A drone's arm is locked by a hand lever. This sprung pin, carried in the lever's cheek, keeps the lever shut until someone pulls a knob. Distances run outward from the cheek's inner face.

- Cheek bore: 5.5 mm diameter to 4.3 deep, 4.8 to 7.6, then 3.7 through to 8.6.
- The pin goes in from the inner side.
- Coil spring: 4.6 outside, 3.8 inside, pressing outward on the step at 7.6; 2 N when shut, 4.5 N when pulled.
- Knob: M3 thread, 4 high, standing at 8.6.
- Catch hole: 3.5 mm diameter, in a lug whose side lies 0.4 inward of the cheek's inner face. Engage it by at least 1.5.
- As the lever closes, a 45° ramp on the lug must push the pin back. It starts at the lug's edge, 1.5 below the lug's side.
- Pulled, the pin must clear the lug completely.
- Outdoor use, 900 a year.

All features share one axis, so the pin is turned. Stainless steel 303 cuts well and needs no coating that would eat into the small clearances.

The nose is 3 mm in diameter and 2.4 long. After the 0.4 mm gap it enters the lug by 2.0 mm. A 0.8 mm chamfer lets it climb the ramp.

Behind it, a 5.4 mm guide, 1.8 long, runs in the 5.5 bore and gives the spring its shoulder. The guide can travel 4.3 − 1.8 = 2.5 mm before it meets the step in the bore. This draws the nose 0.1 mm inside the cheek, so the lever is free.

The 3.6 mm stem passes inside the spring and ends at 8.6 mm, level with the cheek. The knob tightens against that end, not against the lever. A 2.3 mm relief under the M3 thread lets it seat fully.

CAD program (CadQuery, mm):

```python
"""Safety catch pin. Along z from the root of its nose: guide, stem, and the thread of the knob."""

import cadquery as cq

POST_EDGE = 0.3
FIXED_LUG_W = 14.5
LEVER_HEAD_W = 32
CHANNEL_W = FIXED_LUG_W + 0.3
CATCH_Y, CATCH_END = CHANNEL_W / 2, LEVER_HEAD_W / 2  # the cheek's inner face and the end of its boss
NOSE_D = 3
NOSE_L = 2.4
NOSE_EDGE = 0.8
GUIDE_D = 5.4
GUIDE_L = 1.8
STEM_D = 3.6
KNOB_H = 4
STEM_RELIEF_D = 2.3
STEM_RELIEF = 1
STEM_L = CATCH_END - CATCH_Y - GUIDE_L

pin = (
    cq.Workplane("XY")
    .circle(NOSE_D / 2)
    .extrude(-NOSE_L)
    .faces("<Z")
    .edges()
    .chamfer(NOSE_EDGE)
    .faces(">Z")
    .workplane()
    .circle(GUIDE_D / 2)
    .extrude(GUIDE_L)
    .faces(">Z")
    .workplane()
    .circle(STEM_D / 2)
    .extrude(STEM_L)
    .faces(">Z")
    .workplane()
    .circle(STEM_RELIEF_D / 2)
    .extrude(STEM_RELIEF)
    .faces(">Z")
    .workplane()
    .circle(3 / 2)
    .extrude(KNOB_H - STEM_RELIEF)
    .faces(">Z")
    .edges()
    .chamfer(POST_EDGE)
)

result = pin
```
